- Sits on a vertical ball screw between its upper support bearing and the lock nut that clamps the bearing's inner ring.
- Datum: the bearing's top face. The shaft there is 8 mm, with an M8 x 1 thread from 1.0 to 9.0 mm above the datum.
- Bearing: inner ring 12.6 mm across outside; the still outer ring begins at 13 mm.
- Lock nut: hexagon, 14 mm across flats, 6.5 mm high. It needs all its thread, and a spanner must reach it from above.
- The surrounding plate has an 18 mm hole and ends 3.3 mm above the datum.
- Axial load up to 650 N from the drive, besides the nut's own clamping force. It turns with the screw at up to 1200 rpm.
- 500 a year.

Straight on the bearing, the nut would fail twice: its 14 mm face overlaps the outer ring, which starts at 13 mm, and the thread begins only 1 mm up. A plain turned ring solves both.

Its outside is 12 mm, so it presses on the inner ring alone, with 0.5 mm to the outer one. The bore is 8.1 mm and slips over the M8 thread.

The length is 2.5 mm. The nut then covers the thread from 2.5 to 9.0 mm, exactly its full height, and 5.7 of its 6.5 mm stand above the plate for the spanner. A longer ring would cost the nut thread.

The end face has π/4 x (12² - 8.1²) = 62 mm², so 650 N makes about 11 MPa. The nut's clamping force weighs more: tightened to, say, 5 N m, it presses with about 5 / (0.2 x 0.008) = 3125 N. Together that is 3775 N, or 61 MPa, while 303 yields only at about 200 MPa. Strength decides nothing here. Stainless 303 turns cleanly and does not rust. The two faces must be parallel, since an error there would tilt the nut and bend the screw's end.

The model, in CadQuery:

```python
"""Bearing spacer."""

import cadquery as cq

RING_L = 2.5

result = cq.Workplane("XY").circle(6).circle(4.05).extrude(RING_L)
```
